An infrared emitter in a small drone's obstacle sensor shines out through a round hole, and needs a window that looks black but lets infrared through. Seen from the hole's axis and the back of the front plate: the hole is 3.0 mm across at the back, widens forward, and is 1.8 mm deep with its bezel. The window is put in from behind and glued to the back of the plate. A partition stands 2.55 mm from the axis on one side, and nothing is nearer than 4 mm on the other. The window must not stand out of the hole, where a crash would scratch it. Output is 100,000 a year.

Polycarbonate can be dyed so that it blocks visible light and passes infrared, and it survives a crash. The part is tiny and round, so it is a simple moulding, parted at its flat back.

A disc 4.6 mm across and 1.0 thick lies against the back of the plate. That leaves a glue ring 0.8 mm wide around the hole and 0.25 mm to the partition. A 2.8 mm stub on its front enters the hole with 0.1 mm of play all round and centres it.

The stub is 0.7 mm high and ends in a dome of 0.5 mm, so the front stands 1.2 mm into a hole 1.8 mm deep and stays about 0.6 mm behind the bezel. The edge gate goes on the side away from the partition, where there is room for its stub.

The part in build123d (millimetres):

```python
"""Emitter window."""

import math
from build123d import *

THIN = 1.0  # wall of the small housings
RIB_DRAFT = 0.6
SMALL_EYE = (-6.3, 91.8, 4.6)
SMALL_BEZEL = 0.8


def slope(degrees):
    return math.tan(math.radians(degrees))


def post(d, z0, z1, draft=RIB_DRAFT):
    """A round boss or core pin of diameter d at z0 that narrows by its draft toward z1."""
    along, high = Plane((0, 0, z0), x_dir=(1, 0, 0), z_dir=(0, 0, z1 - z0)), abs(z1 - z0)
    return Solid.make_cone(d / 2, d / 2 - high * slope(draft), high, along) if draft else Solid.make_cylinder(d / 2, high, along)


def dome(d, high, z):
    """A lens of this diameter that stands on the height z."""
    radius = (d * d / 4 + high * high) / (2 * high)
    return Pos(0, 0, z + high - radius) * Solid.make_sphere(radius, angle1=math.degrees(math.asin(1 - high / radius)))


def eye_lens(eye, bezel):
    clear = eye[2] - 2 * bezel - 0.2
    return [post(clear, 0, 0.7, 0), dome(clear, eye[2] / 9, 0.7)]


with BuildPart() as window:
    add([post(SMALL_EYE[2], 0, -THIN, 0), *eye_lens(SMALL_EYE, SMALL_BEZEL)])

result = window.part
```
